A processor module lies between a heat sink above and this spring below. The spring pulls the two together; 3,000 a year.

In mm, from the processor's axis, with z down from the module's underside:
- It bears on a rubber pad, 14 x 14 and 1.2 thick, centred under the processor.
- Four shoulder screws at (±22, ±16) pass up into the heat sink. Their shoulders are 3.5 across, and their heads, 5.5 across, stop at z 2.6.
- Clamping force: about 35 N in all, changing by no more than a fifth when the stack varies by 0.3.
- The carrier board lies at z 6.6, with parts 1 mm high on it.
- It must keep its force for years in warm air.

A force that hardly changes with 0.3 mm of scatter needs a spring with a long stroke. I take about 2 mm, so the scatter changes the force by about 15 %.

The spring is one piece of 0.6 mm hard stainless 301, laser cut and bent. A 20 mm hub sits on the pad, and four arms 5 mm wide run to the screws. In place, the arms slope 3° away from the module and meet the screw heads. They are formed 7° further, and tightening the screws to their shoulders draws them up. The force should be about 36 N, to be measured.

At 9 N an arm, the stress at the hub's edge is 9 x 17.2 / 0.3 = 516 N/mm², well within hard 301. Radii of 2 mm ease the arms into the hub. The eyes are 7 mm across with 3.8 mm holes, so they slide freely on the shoulders.

The part in build123d (millimetres):

```python
"""Leaf spring. Its hub bears on the pad at z = 0. Four shoulder screws press its arms nearly flat, and so draw the heat sink onto the processor."""

import math
from build123d import *

SINK_SCREWS = [(x, y) for x in (-22, 22) for y in (-16, 16)]  # the module's four cooler holes; confirm them with its supplier
SHOULDER_L = 6
SHOULDER_HOLE = 3.8
LEAF_T = 0.6
LEAF_ARM = 5
LEAF_EYE = 7
LEAF_HUB = 20
LEAF_BEND_AT = 13
LEAF_BEND_R = 3
LEAF_ANGLE = 3  # the arms as they sit under the screws; they are formed 7 degrees further, to 10
UP = (Align.CENTER, Align.CENTER, Align.MIN)


def leaf_outline():
    with BuildSketch() as outline:
        Circle(LEAF_HUB / 2)
        for x, y in SINK_SCREWS[:2]:
            Rectangle(2 * math.hypot(x, y), LEAF_ARM, rotation=math.degrees(math.atan2(y, x)))
        with Locations(SINK_SCREWS):
            Circle(LEAF_EYE / 2)
        fillet([v for v in outline.vertices() if abs(math.hypot(v.X, v.Y) - LEAF_HUB / 2) < 0.01 and abs(v.Y) > 1], 2)
        with Locations(SINK_SCREWS):
            Circle(SHOULDER_HOLE / 2, mode=Mode.SUBTRACT)
    return outline.sketch


outline, middle = leaf_outline(), LEAF_T / 2
with BuildPart() as arm:
    with BuildSketch(Plane.XZ):
        with BuildLine():
            root = Line((0, middle), (LEAF_BEND_AT, middle))
            bend = JernArc(root @ 1, root % 1, LEAF_BEND_R + middle, LEAF_ANGLE)
            PolarLine(bend @ 1, LEAF_HUB, LEAF_ANGLE)
        trace(line_width=LEAF_T)
    extrude(amount=LEAF_EYE / 2 + 1, both=True)
with BuildPart() as leaf:
    Cylinder(LEAF_HUB / 2 + 2, LEAF_T, align=UP)
    with Locations([Rot(Z=math.degrees(math.atan2(y, x))) for x, y in SINK_SCREWS]):
        add(arm.part)
    extrude(outline, amount=SHOULDER_L, both=True, mode=Mode.INTERSECT)

result = leaf.part
```
